- When a robot's turning column overruns, a steel dog slides along a curved slot and must be stopped at either end. This part takes the hit and is then thrown away.
- The slot lies in an iron casting: centre radius 300 mm about the column's axis, 60 mm wide, 40 mm deep, with a steel cover on top. The corners at its ends are rounded to a radius of 11 mm.
- Where the dog's free travel ends, 19° of slot are left between its end face and the slot's end face. Both faces are radial.
- Energy: 5.7 kJ in one hit. Force: below 200 kN.
- It may not jam the slot, even after the hit.
- Damp air and wood dust; 5 to 40 °C.
- Two per robot, so 1,000 a year.

The part should yield and not spring back, so I look for a plastic that fits the slot's 2,400 mm² even after it has spread. Polyethylene flows at about 35 MPa and could absorb 3.1 kJ at most before it filled the slot. PA6 flows at about 85 MPa when dry, but damp air softens it to about 50 MPa. The bar below would then take only 50 x 1,050 x 99 x ln(2,400/1,050) = 4.3 kJ before it filled the slot, 1.4 kJ too little. So the bar is of acetal copolymer, which takes up less than 1% of water and flows at about 90 MPa when compressed.

A bar 35 mm wide and 30 mm high, 99 mm long at its middle, takes 5.7 kJ in 45 mm: 90 x 1,050 x 99 x ln(99/54). The last force is about 174 kN. It fills 44% of the slot when new and 80% when crushed. One must first be crushed in a press to confirm this.

The bar is straight, although the slot is curved; there is width to spare. It is glued in with its middle at a radius of 297 mm, not 300, so that its ends keep off the slot's rounded corners. Acetal takes glue badly, so the glued face is first roughened, then wiped with the primer that is sold with cyanoacrylate glue for such plastics. The glue only has to keep the bar in its place until the hit. It is sawn from stock, with both ends mitred at 9.5° so that they lie flat on the two radial faces. No other machining is needed on a part that is used once.

The part in build123d (millimetres):

```python
"""Dog buffer. A bar along y, with the origin at its middle and the column's axis at x = 297; its mitred ends lie flat on the dog's end face and on the end of the slot."""

from math import radians, tan
from build123d import *

DOG_BUFFER, DOG_BUFFER_R, DOG_BUFFER_ANGLE = (35, 30), 297, 19  # acetal copolymer: it fills 44% of the slot's section, and 80% once it is upset


def corners(length, width, about=(0, 0)):
    return [(about[0] + a * length / 2, about[1] + b * width / 2) for a, b in ((1, 1), (-1, 1), (-1, -1), (1, -1))]


(width, height), slope = DOG_BUFFER, tan(radians(DOG_BUFFER_ANGLE / 2))
with BuildPart() as buffer:
    with BuildSketch():
        Polygon(*((x, way * (DOG_BUFFER_R - x) * slope) for x, way in corners(width, 2)), align=None)
    extrude(amount=height / 2, both=True)

result = buffer.part
```
